This bracket hangs the sprung arm of a cart's drive unit, and its hand lifter, under a 3 mm steel top plate. 300 a year, dry indoor use.

Datum: the swivel axis at the plate's underside; x rearward, z up.
- On both sides, seat Ø14 bushes at (85, −45) for the arm and (88, −17) for the link, and a Ø20 bush at (122, −33) for the lifter shaft.
- Arm and links run inside, with outer faces at y = ±61.5. Pivot heads start at ±70, over 1 mm bush flanges with 0.5 mm of play.
- Keep open a Ø74 hole round the datum, and a Ø34 spring seat at x = 75.
- From x = −45 to 24 the carrier's walls, in the same planes, rise to z = −31. Behind that they slope down to z = −43 at x = 44, where they end.
- M8 nuts on the arm hang at (131, −54).
- Raised, each side takes 2.9 kN up at the lifter and 3.5 kN down at the arm pivot.
- Stay within y = ±95 and x = 145.

Both sides need three seats in line, and the thin top plate must not take their load at one spot. One folded channel does both. It is laser-cut from 4.76 mm S235, bent to 137 mm over its walls, and welded under the plate. The seats are reamed after folding, since bending would shift finished holes.

At the arm pivot, 3.5 kN on 14 × 4.76 mm is 53 MPa, which mild steel bears easily.

The walls are 59 mm deep round the arm pivot. Ahead of it they run on as ribs to x = −40 and spread the moment along the plate. The ribs are only 27 mm deep, so the rising carrier passes 4 mm below them.

A window in the floor, open at the front, is 84 mm wide round the swivel and narrows to 44 mm round the spring seat. Below the lifter the wall ends in a 14 mm radius, which clears the arm's nuts.

CAD program (FreeCAD, mm):

```python
"""Pivot bracket. The solid's z = 0 is the top plate's underside; the heights in the constants count from the ground."""

import math
import FreeCAD as App
import Part
from FreeCAD import Vector

T_TOP = 3.04
T_PLATE, R_PLATE = 4.76, 5
TOP_Z = 253
UNDER_TOP = TOP_Z - T_TOP
ARM_PIVOT = (85, 205)
LINK_STEP = (3, 28)  # from an arm's pivot to the link's above it; the link's front eye rises to 1.5 under the top plate
LINK_PIVOT = (ARM_PIVOT[0] + LINK_STEP[0], ARM_PIVOT[1] + LINK_STEP[1])
CHANNEL_HALF = 68.5  # outside of the carrier and of the pivot bracket
BUSH_D = 14
BRACKET_FRONT, BRACKET_REAR, BRACKET_BOTTOM = 68, 136, 191
RIB_FRONT, RIB_DEPTH, RIB_IN = -40, 27, 42  # ribs spread the bracket's moment over the top plate
RIB_TAPER, RIB_NECK = (20, 55), 22  # behind the plate's 74 mm hole they close in round the rear spring's seat
LIFTER = (122, 217)
LIFTER_BUSH_D = 20
SPRING_X = 75

X, Y, Z = Vector(1, 0, 0), Vector(0, 1, 0), Vector(0, 0, 1)


def outline(corners, u_dir=X, v_dir=Y):
    """A face through corners (u, v), or (u, v, radius) where the corner is round."""
    points = [u_dir * c[0] + v_dir * c[1] for c in corners]
    ends, arcs = [], []
    for i, corner in enumerate(corners):
        p = points[i]
        if len(corner) == 2:
            ends.append((p, p))
            arcs.append(None)
            continue
        radius = corner[2]
        back = (points[i - 1] - p).normalize()
        ahead = (points[(i + 1) % len(points)] - p).normalize()
        half_angle = back.getAngle(ahead) / 2
        reach = radius / math.tan(half_angle)
        start, end = p + back * reach, p + ahead * reach
        middle = p + (back + ahead).normalize() * (radius / math.sin(half_angle) - radius)
        ends.append((start, end))
        arcs.append(Part.Arc(start, middle, end).toShape())
    edges = []
    for i, arc in enumerate(arcs):
        edges.append(Part.LineSegment(ends[i - 1][1], ends[i][0]).toShape())
        if arc:
            edges.append(arc)
    return Part.Face(Part.Wire(edges))


def channel_section(half, height, t, r):
    """A U that stands on v = 0; with a negative height it hangs from it."""
    floor = math.copysign(t, height)
    return outline([(-half, height), (-half, 0, r + t), (half, 0, r + t), (half, height), (half - t, height), (half - t, floor, r), (t - half, floor, r), (t - half, height)], Y, Z)


bottom, boss = BRACKET_BOTTOM - UNDER_TOP, BRACKET_REAR - LIFTER[0]
under_lifter = LIFTER[1] - boss - UNDER_TOP  # the arm's M8 nuts pass below it
wall = [(RIB_FRONT, 1), (RIB_FRONT, -RIB_DEPTH, 4), (BRACKET_FRONT - 38, -RIB_DEPTH, 20), (BRACKET_FRONT, bottom, 8), (ARM_PIVOT[0] + 17, bottom, 8),
        (LIFTER[0] - 8, under_lifter, 8), (BRACKET_REAR, under_lifter, boss), (BRACKET_REAR, 1)]
edge = [(RIB_FRONT, -RIB_IN), (RIB_TAPER[0], -RIB_IN, 20), (RIB_TAPER[1], -RIB_NECK, 20), (SPRING_X + RIB_NECK, -RIB_NECK, 20)]
window = edge + [(x, -y, *round_by) for x, y, *round_by in edge[::-1]]

section = channel_section(CHANNEL_HALF, bottom, T_PLATE, R_PLATE)
bracket = section.translated(X * RIB_FRONT).extrude(X * (BRACKET_REAR - RIB_FRONT))
side = outline(wall, X, Z).translated(Y * -(CHANNEL_HALF + 1))
bracket = bracket.common(side.extrude(Y * (2 * CHANNEL_HALF + 2)))
bracket = bracket.cut(outline(window).extrude(Z * -T_PLATE))
for points, d in (([ARM_PIVOT, LINK_PIVOT], BUSH_D), ([LIFTER], LIFTER_BUSH_D)):
    for x, z in points:
        bracket = bracket.cut(Part.makeCylinder(d / 2, 2 * CHANNEL_HALF, Vector(x, -CHANNEL_HALF, z - UNDER_TOP), Y))

result = bracket.removeSplitter()
Part.show(result)
```
